Two slim legs carry the front of a 184 g drone, and each needs an end that grips smooth floors and softens landings. The leg ends in a flat face 2.6 × 9.0 mm with rounded corners, 2.5 mm above the ground, with a central tenon 1.2 mm thick, 6 mm wide and 1.6 mm long that has a 0.2 mm barb on each narrow side. In a tilted landing one foot may carry the whole weight, 1.8 N, plus the shock; it must stay on when the drone is lifted and packed. The need is 200,000 a year.

Grip and cushioning call for a soft material, and a soft material can also hold itself on a barb. TPE is injection moulded to the 2.5 mm height that the leg leaves.

The slot is 1.0 × 5.8 mm, 0.2 mm smaller than the tenon each way, so it is stretched in place without glue. It is straight: the hard barbs press their own hold into the soft wall, and the mould needs no undercut. At 1.65 mm deep it clears the tenon's end and leaves 0.85 mm of TPE under it.

The top is 2.9 × 9.3 mm, 0.15 mm proud of the leg's sides and 0.09 mm at its rounded corners, which covers a small mismatch. The sides draw in over the last 0.4 mm, so the tip has no sharp edge at the floor.

The part in CadQuery (millimetres):

```python
"""Foot tip, drawn where it sits on the drone. z points up, with the ground at -36.4 and the leg's end at -33.9.
The origin lies on the rotor's axis, 8.2 mm inboard of the tip's middle.
Of the arm data in FRONT and REAR, only FRONT's z counts here: the height of the origin above the ground."""

import math
import cadquery as cq

FRONT = dict(hinge=(25.5, -26.4), z=36.4, open=-31, fold=117, length=83.6, offset=-5.3, width=11.5, top=11.2, root_z=1.0, screws=(20.0, 47.8), hub=81)
LEG_LOW = (6.9, 9.5, 4.6)
TIP_H = 2.5
TIP_TENON = (0.6, 3.0, 1.6)
TIP_GRIP = 0.2


def outline(points, r, inset=0.0, z=0.0):
    """A level wire through corners (x, y) or (x, y, radius), drawn in by inset."""
    corners = []
    for k, p in enumerate(points):
        before, here, after = (cq.Vector(q[0], q[1], 0) for q in (points[k - 1], p, points[(k + 1) % len(points)]))
        u, v = (here - before).normalized(), (after - here).normalized()
        turn = math.atan2(u.cross(v).z, u.dot(v))
        inward = cq.Vector(-u.y - v.y, u.x + v.x, 0).normalized()
        here = here + inward * (inset / math.cos(turn / 2))
        radius = (p[2] if len(p) > 2 else r) - inset
        reach, rise = radius * math.tan(turn / 2), radius * (1 / math.cos(turn / 2) - 1)
        corners.append([(q.x, q.y) for q in (here - u * reach, here + inward * rise, here + v * reach)])
    wire = cq.Workplane("XY", origin=(0, 0, z)).moveTo(*corners[-1][2])
    for start, middle, end in corners:
        wire = wire.lineTo(*start).threePointArc(middle, end)
    return wire.close().val()


def leg_plan(inner, outer, half):
    return [(inner, -half + 0.3), (outer - 1.2, -half), (outer, -half * 0.45, 4), (outer, half * 0.45, 4), (outer - 1.2, half), (inner, half - 0.3)]


LEG_END = TIP_H - FRONT["z"]
TIP_X = (LEG_LOW[0] + LEG_LOW[1]) / 2

half_t, half_w, long = TIP_TENON
sections = [
    outline(leg_plan(*LEG_LOW), 0.8, drawn, z)
    for z, drawn in ((LEG_END, -0.15), (LEG_END - TIP_H + 0.4, -0.1), (LEG_END - TIP_H, 0.25))
]
tip = cq.Workplane(obj=cq.Solid.makeLoft(sections, True))
socket = cq.Workplane("XY", origin=(TIP_X, 0, LEG_END - long - 0.05)).box(
    2 * half_t - TIP_GRIP, 2 * half_w - TIP_GRIP, long + 0.05 + 1, centered=(True, True, False)
)

result = tip.cut(socket)
```
